This cover shields the connectors on the side of a welding robot's elbow and anchors a cable conduit. Coordinates are forward and up from the elbow axis, in mm; heights are from the sealing face.

- The sealing face is bounded by tangents round 11 mm arcs centred at (78, 102), (87, 120), (87, 262), (50, 268), (20, 250), (20, 208) and (46, 132).
- M5 threads at (87, 120), (87, 262), (20, 250) and (20, 208).
- A connector block, 42 square and 20 high, centred at (56, 222). The elbow's own leads plug into its back, through a window in the elbow; the conduit's cores come to it under the cover.
- A 30 mm conduit comes from below and behind, past (3, 87) at height 30. A rubber block holds it at (56, 168), heading 72° above forward. The block is 44 wide, 20 long and 36.5 high, to be pressed to 36. Down the middle of each side, 22 from the conduit's centre, runs a half-round groove 5 wide.
- Spatter and dust; the conduit flexes all day.
- 1,500 a year.

The shape is a deep cup with bosses and ribs inside, needed in numbers that pay for a die, so I cast it in A356. Walls are 4 mm with 1.5° of draft. Only the rim is faced and the screw holes drilled; tumbling cleans the edges.

It stands 56 mm high, which leaves 32 mm above the connector block for the conduit's cores. Four bosses carry M5 screws, sunk so that the heads seat 41 mm from the face.

The conduit enters by a window in the lower rear wall, about 42 mm wide at the rim and 46 mm high. Its sides lean 3°, since the halves of the die shut on each other there.

Two ribs run from the rubber block to the walls and part the connectors' room from that window. A bridge between them ends 36 mm above the face, so tightening the cover squeezes the block by 0.5 mm onto the conduit.

The model, in CadQuery:

```python
"""Harness box. x is forward and z up from the elbow axis; the sealing face lies at y = -86, and heights run from it toward -y."""

import math
import cadquery as cq


def ring(d, count, at=(0, 0), start=0):
    return [(at[0] + d / 2 * math.cos(a), at[1] + d / 2 * math.sin(a)) for a in (math.radians(start + 360 * k / count) for k in range(count))]


DRAFT, SHUT_OFF = 1.5, 3  # the edges of a cast window lean more, since the halves of the die shut on each other there
STOCK = 3
RUN_OUT = 2  # a milled face runs this far past its pad
CLEARANCE = {3: 3.4, 4: 4.5, 5: 5.5, 6: 6.6, 8: 9, 10: 11}
COUNTERBORE = {3: 6, 4: 10, 5: 10}
CLAMP_GROMMET, PARTITION_R = (44, 36, 20), 3
COVER_WALL = 4
HARNESS_BOX = [(78, 102, 11), (87, 120, 11), (87, 262, 11), (50, 268, 11), (20, 250, 11), (20, 208, 11), (46, 132, 11)]
HOUSING_LEVEL = -86
HARNESS_BOX_DEPTH = 56
HARNESS_BOX_SCREWS = [HARNESS_BOX[k][:2] for k in (1, 2, 4, 5)]
SCREW_M, SCREW_GRIP, SCREW_SINK = 5, 41, 16  # grip: from the sealing face to the heads
BOX_INLET = [(40, 140, 21.5), (10, 110, 21.5)]
BOX_GRIP = (56, 168, 72)
SLOPE, SHUT_SLOPE = (math.tan(math.radians(angle)) for angle in (DRAFT, SHUT_OFF))


def outline(circles, level, inset=0):
    """The closed line around equal circles, listed counterclockwise in x and z."""
    path = cq.Workplane("XZ", origin=(0, level, 0))
    if len(circles) == 1:
        u, v, r = circles[0]
        return path.moveTo(u, v).circle(r - inset)
    headings = [math.atan2(b[1] - a[1], b[0] - a[0]) for a, b in zip(circles, circles[1:] + circles[:1])]
    for k, (u, v, r) in enumerate(circles):
        before = headings[k - 1]
        turn = (headings[k] - before) % math.tau
        start, middle, end = [
            (u + (r - inset) * math.sin(a), v - (r - inset) * math.cos(a))
            for a in (before, before + turn / 2, before + turn)
        ]
        path = path.lineTo(*start) if k else path.moveTo(*start)
        path = path.threePointArc(middle, end)
    return path.close()


def slab(circles, start, end, edge=0, inset=0, slope=SLOPE):
    """An outline drawn out with draft; edge rounds its far end."""
    near = outline(circles, start, inset).val()
    far = outline(circles, end, inset + slope * abs(end - start)).val()
    solid = cq.Workplane(obj=cq.Solid.makeLoft([near, far], True))
    return solid.faces("<Y").edges().fillet(edge) if edge else solid


def partition(grip, *ends):
    """Two ribs from the clamp grommet to the cover's walls: they close the connectors' room."""
    *at, heading = grip
    return [[(*p, PARTITION_R + 0.5) for p in rib] for rib in zip(ring(CLAMP_GROMMET[0], 2, at, heading + 90), ends)]


def cover_casting(circles, screws, depth, edge, ribs=()):
    """A drafted cup with a boss at each screw and stock on its rim."""
    rim, top = HOUSING_LEVEL + STOCK, HOUSING_LEVEL - depth
    room = slab(circles, rim + 1, top + COVER_WALL, edge - COVER_WALL, COVER_WALL)
    bosses = [[(*p, 9.5 + SLOPE * depth)] for p in screws]
    for shape in (*bosses, *ribs):
        room = room.cut(slab(shape, top, rim + 2))
    return slab(circles, rim, top, edge).cut(room)


def box_inlet():
    return slab(BOX_INLET, HOUSING_LEVEL + 6, HOUSING_LEVEL - 46, 16, slope=SHUT_SLOPE)


def harness_box_casting():
    """A bridge between the ribs presses on the clamp grommet."""
    *at, heading = BOX_GRIP
    bridge = slab(
        [(*p, 5) for p in ring(CLAMP_GROMMET[0], 2, at, heading + 90)],
        HOUSING_LEVEL - HARNESS_BOX_DEPTH + 2,
        HOUSING_LEVEL - CLAMP_GROMMET[1],
    )
    ribs = partition(BOX_GRIP, (10, 170), (110, 156))
    casting = cover_casting(HARNESS_BOX, HARNESS_BOX_SCREWS, HARNESS_BOX_DEPTH, 9, ribs)
    return casting.cut(box_inlet()).union(bridge)


# the milled sealing face
box = harness_box_casting().cut(outline(HARNESS_BOX, HOUSING_LEVEL, -RUN_OUT).extrude(-(STOCK + 4)))

# the screw holes, with their heads sunk
result = (
    box.copyWorkplane(cq.Workplane("XZ", origin=(0, HOUSING_LEVEL - SCREW_GRIP - SCREW_SINK, 0)))
    .pushPoints(HARNESS_BOX_SCREWS)
    .cboreHole(CLEARANCE[SCREW_M], COUNTERBORE[SCREW_M], SCREW_SINK)
)
```
